The pump of a pool cleaner has to lift 15 m³ of water an hour straight up through a round duct, 73.5 mm in bore and narrowing slightly upward, at 2,800 rpm, counter-clockwise seen from above, and 0.2 N m, with 0.4 N m at the peak. The rotor sits on an upright 8 mm motor shaft that has a flat, 7 mm across, over its last 14 mm, where the round shaft below forms a step; an M4 screw in the shaft's end holds the rotor down. Leaf scraps and sand that pass the filter come through with the water, and 60,000 rotors are needed a year.

Much water at little pressure calls for an axial rotor. At 70 mm across it leaves about 1.6 mm to the duct, enough for fine grit.

With a 15 mm hub the passage is 3,670 mm², so 15 m³/h means 1.1 m/s. Each blade rises 12 mm over 100°, a lead of 43 mm, which at 2,800 rpm would move water at 2.0 m/s without slip. The margin covers slip and losses; the real flow is to be tested.

Three blades of 100° cover 300° of the circle. The 20° left between neighbours lets the two mould halves meet between the blades and open along the axis, without slides. A hub that narrows upward over its whole height would lock the lower half by 0.13 mm a side under the high end of each blade. So the hub narrows upward only above the parting line, and downward below it, by 0.6° each way. The line follows the blades and slants across the gaps between them, where it leaves a step of up to 0.3 mm on the hub. The blades are 2.4 mm thick, measured along the shaft; PP-GF30 keeps them stiff and takes up little water.

The D-shaped bore carries the torque on the shaft's flat. A 3 mm roof over it takes the screw, and the hub is 17 mm high.

CAD program (CadQuery, mm):

```python
"""Impeller."""

import math
import cadquery as cq

RIB_DRAFT = 0.6
CLEAR = 4.6
PUMP_SHAFT = 8
PUMP_FLAT = 7
IMPELLER_D = 70
IMPELLER_H = 17
IMPELLER_HUB = 15
BLADES = 3
BLADE_SWEEP = 100
BLADE_RISE = 12
BLADE_T = 2.4


def lean(length, angle=RIB_DRAFT):
    """How far a drafted face leans in over a length."""
    return abs(length) * math.tan(math.radians(angle))


def turned(*outline):
    """A solid of revolution about Z from its (radius, height) outline."""
    return cq.Workplane("XZ").polyline(outline).close().revolve(360, (0, 0, 0), (0, 1, 0))


def post(x, y, z0, z1, d, draft=RIB_DRAFT):
    """A round post or hole, d across at z0, that narrows toward z1."""
    return turned((0, z0), (d / 2, z0), (d / 2 - lean(z1 - z0, draft), z1), (0, z1)).translate((x, y, 0))


def hole(x, y, z0, z1, d):
    """A plain upright hole, without draft."""
    return post(x, y, z0, z1, d, 0)


def flatted(d, flat, z0, z1, draft=0):
    """A round with one flat on +X, flat across from its back."""
    x = flat - d / 2
    y = math.sqrt((d / 2) ** 2 - x**2)
    return (
        cq.Workplane("XY", origin=(0, 0, z0))
        .moveTo(x, y)
        .threePointArc((-d / 2, 0), (x, -y))
        .close()
        .extrude(z1 - z0, taper=draft)
    )


def blade(low, high, reach, sweep=BLADE_SWEEP):
    """One helical blade from the hub to reach; low and high count from its underside, and sweep from its high end."""
    root = IMPELLER_HUB / 2 - 1.5
    sections = []
    for k in range(7):
        z = 0.3 + BLADE_RISE * (1 - k / 6)
        a = math.radians(sweep * k / 6)
        outline = [(root, z + low), (reach, z + low), (reach, z + high), (root, z + high)]
        points = [cq.Vector(r * math.cos(a), r * math.sin(a), h) for r, h in outline]
        sections.append(cq.Wire.makePolygon(points, close=True))
    return cq.Workplane(obj=cq.Solid.makeLoft(sections))


# under the blades and the slanted parting line between them, the hub narrows downward to free the lower mould half
relief = cq.Workplane("XY")
for i in range(BLADES):
    for sweep in (BLADE_SWEEP, BLADE_SWEEP - 360 / BLADES):
        sector = blade(-IMPELLER_H, BLADE_T / 2, IMPELLER_HUB / 2 + 1, sweep)
        relief = relief.add(sector.rotate((0, 0, 0), (0, 0, 1), i * 360 / BLADES))
relief = relief.combine().cut(post(0, 0, IMPELLER_H, -IMPELLER_H, IMPELLER_HUB - 2 * lean(IMPELLER_H)))

impeller = post(0, 0, 0, IMPELLER_H, IMPELLER_HUB).cut(relief)
for i in range(BLADES):
    impeller = impeller.union(blade(0, BLADE_T, IMPELLER_D / 2).rotate((0, 0, 0), (0, 0, 1), i * 360 / BLADES))
impeller = impeller.cut(flatted(PUMP_SHAFT + 0.3, PUMP_FLAT + 0.3, 0, IMPELLER_H - 3, RIB_DRAFT))
impeller = impeller.cut(hole(0, 0, IMPELLER_H - 3, IMPELLER_H, CLEAR))

result = impeller
```
